- One of two landing feet of a toy quadcopter; the same piece serves left and right, turned round.
- Datum: floor level under the craft's centre; x sideways, y forward.
- Two seats under the hull, 67 mm above the floor, at x = 34.5, y = ±34.5. Each pad runs from x = 25 to 39.4 and is 5.2 mm wide.
- Each seat has a 3.4 mm round socket, 5 mm deep to an inner rim that a catch can use.
- A key on each pad, from x = 27 to 32, 1.1 mm wide, stands 0.8 mm down.
- Load: 4 N upward in a hard landing on a flat floor.
- A camera hangs within 26 mm of the centreline, below 54 mm height.
- The user replaces it without tools, and cannot be allowed to fit it the wrong way round.
- 400,000 a year.

Two legs and a bar between them make one foot that slides over carpet. The legs start at the seats and lean outward to x = 41.6, which widens the stance and leaves the camera free. It is moulded in PP, which flexes in a bad landing and comes back.

A leg is 3.8 x 2.8 mm. With 2 N each, and the foot at most 8 mm off its root lengthways and 4.5 mm sideways, the root sees at most 2 x 8 / 3.8 + 2 x 4.5 / 5 = 6 MPa, far below PP's yield. A thin gusset along the pad stiffens that root further. Flutes in the lower legs and pockets in the bar, all on the inner side, save plastic.

Each seat takes a 3.3 mm split peg whose round barbs, 0.45 mm proud, spring over the socket's inner rim. Their holding faces slope, so a firm pull frees the skid without tools.

A groove in each plate fits over the key. The other way round the key meets solid plate, and the pegs cannot reach their catch.

The part in CadQuery (millimetres):

```python
"""Skid. The right skid; the left one is the same piece turned round.
Heights are measured from the seam between the hull's two shells, 83.5 above the floor."""

from math import radians, tan
import cadquery as cq

SEAM = 83.5  # above the floor
DRAFT = 0.6
SLOPE = tan(radians(DRAFT))
PLAY = 0.1  # each side, between mouldings
LEG_XY, LEG_ROOT = 34.5, -16.5
LEG_PEG_D, LEG_PEG_L, LEG_BARB, LEG_BARB_H, LEG_SLIT = 3.3, 5, 0.45, 2, (1.1, 1.6)
LEG_KEY, LEG_KEY_W, LEG_KEY_H = (27, 32), 1.1, 0.8  # a skid seats only with its feet outward
LEG_CATCH = LEG_ROOT + LEG_PEG_L
LEG_PAD, LEG_PAD_W, LEG_PLATE = (25, 39.4), 5.2, 1.7
LEG_ROWS = [(-17.5, 37.1, 34.5), (-23.5, 37.4, 35.3), (-29.5, 38.4, 36.8), (-35.5, 40, 38.5), (-41.5, 41.1, 39.9), (-47.5, 41.5, 40.8), (-53.5, 41.6, 41.4), (-59.5, 41.6, 41.9), (-65.5, 41.6, 42.3), (-71.5, 41.6, 42.5), (-77.5, 41.6, 42.6)]
GUSSET_X = [25.4, 26, 29.4, 34.8, 40.2]  # its inner edge at the first rows
LEG_W, LEG_T, LEG_CORNER, GUSSET_T = 3.8, 2.8, 1.2, 1
FLUTE_W, FLUTE_DEPTH, FLUTE_ROW, BAR_POCKETS, BAR_POCKET_L, BAR_POCKET_DEPTH, BAR_RIB = 1, 0.5, 5, 3, 21, 1.7, 2.5  # on the inner side


def rib(origin, width, height, tip, root, corner=0, draft=DRAFT):
    """A rectangular rib or pocket along x, which grows by its draft from tip toward root."""
    def outline(grow, x):
        plan = cq.Sketch().rect(width + 2 * grow, height + 2 * grow)
        if corner:
            plan = plan.vertices().fillet(corner + grow)
        return plan.moved(cq.Location((0, 0, x)))
    grow = abs(root - tip) * tan(radians(draft))
    return cq.Workplane("YZ", origin=origin).placeSketch(outline(0, tip), outline(grow, root)).loft(ruled=True)


def leg_peg():
    """A split peg that snaps over the rim of its socket. Each barb is as round as the socket, and slopes at 60 degrees, so a firm pull frees it."""
    r, top = LEG_PEG_D / 2, LEG_CATCH + LEG_BARB_H
    crest = LEG_CATCH + LEG_BARB * tan(radians(30))
    levels = [(LEG_ROOT - 0.2, 0), (LEG_CATCH, 0), (crest, LEG_BARB), (crest + 0.3, LEG_BARB), (top, -0.15)]
    circles = [cq.Wire.makeCircle(r, cq.Vector(0, out, z), cq.Vector(0, 0, 1)) for z, out in levels]
    root, tip = (gap / 2 for gap in LEG_SLIT)
    slit = (
        cq.Workplane("YZ")
        .polyline([(0, LEG_ROOT - 1), (0, LEG_ROOT + 0.3), (root, LEG_ROOT + 0.3), (tip, top), (-2 * r, top), (-2 * r, LEG_ROOT - 1)])
        .close()
        .extrude(2 * r, both=True)
    )
    return cq.Workplane(obj=cq.Solid.makeLoft(circles, True)).cut(slit).mirror("XZ", union=True)


foot_z, foot_x, foot_y = LEG_ROWS[-1]
bend = SEAM + foot_z - LEG_T / 2

ends = []
for end in LEG_PAD:
    shrunk = 2 * abs(end - LEG_XY) * SLOPE
    ends.append(rib((0, LEG_XY, LEG_ROOT - LEG_PLATE / 2), LEG_PAD_W - 0.6 - shrunk, LEG_PLATE - shrunk, end + (end - LEG_XY) / 100, LEG_XY))
pad = (
    cq.Workplane(origin=(sum(LEG_PAD) / 2, LEG_XY, LEG_ROOT - LEG_PLATE - 1))
    .rect(LEG_PAD[1] - LEG_PAD[0], LEG_PAD_W)
    .extrude(LEG_PLATE + 2)
    .edges("|Z")
    .fillet(1.9)
)
plate = ends[0].union(ends[1]).intersect(pad)

leg_section = cq.Sketch().rect(LEG_W, LEG_T).vertices().fillet(LEG_CORNER).reset()
leg_outline = leg_section.faces().val().outerWire()
leg = cq.Solid.makeLoft([leg_outline.moved(cq.Location((x, y, z))) for z, x, y in LEG_ROWS])
webs = [
    cq.Wire.makePolygon(
        [cq.Vector(x, y - GUSSET_T / 2 - 0.15, z), cq.Vector(x, y + GUSSET_T / 2 + 0.15, z), cq.Vector(edge, y + GUSSET_T / 2 - 0.1, z), cq.Vector(edge, y - GUSSET_T / 2 + 0.1, z)],
        close=True,
    )
    for (z, x, y), edge in zip(LEG_ROWS, GUSSET_X)
]
knee = (
    cq.Workplane(origin=(foot_x, foot_y, foot_z))
    .placeSketch(leg_section)
    .revolve(90, (0, -bend), (-1, -bend))
)
bar = (
    cq.Workplane("XZ", origin=(foot_x, foot_y - bend, LEG_T / 2 - SEAM))
    .placeSketch(leg_section)
    .extrude(foot_y - bend)
)
skid = (
    cq.Workplane(obj=leg)
    .union(cq.Workplane(obj=cq.Solid.makeLoft(webs)))
    .union(plate)
    .union(leg_peg().translate((LEG_XY, LEG_XY, 0)))
    .union(knee)
    .union(bar)
)

key = cq.Workplane(origin=(LEG_PAD[0] - 1, LEG_XY, LEG_ROOT - LEG_KEY_H - PLAY)).box(
    LEG_KEY[1] + 0.3 - LEG_PAD[0] + 1, LEG_KEY_W + 3 * PLAY, LEG_KEY_H + PLAY, centered=(False, True, False)
)
flute = [
    cq.Wire.makePolygon(
        [
            cq.Vector(x - LEG_W / 2 + u, y + side * (FLUTE_W / 2 + flare), z)
            for u, side, flare in ((FLUTE_DEPTH, 1, 0), (FLUTE_DEPTH, -1, 0), (-1, -1, 0.1), (-1, 1, 0.1))
        ],
        close=True,
    )
    for z, x, y in LEG_ROWS[FLUTE_ROW:-1]
]
skid = skid.cut(key).cut(cq.Workplane(obj=cq.Solid.makeLoft(flute))).mirror("XZ", union=True)

for i in range(BAR_POCKETS):
    y = (i - (BAR_POCKETS - 1) / 2) * (BAR_POCKET_L + BAR_RIB)
    skid = skid.cut(rib((foot_x - LEG_W / 2, y, LEG_T / 2 - SEAM), BAR_POCKET_L, FLUTE_W, BAR_POCKET_DEPTH, -0.5, 0.4, 1))

result = skid
```
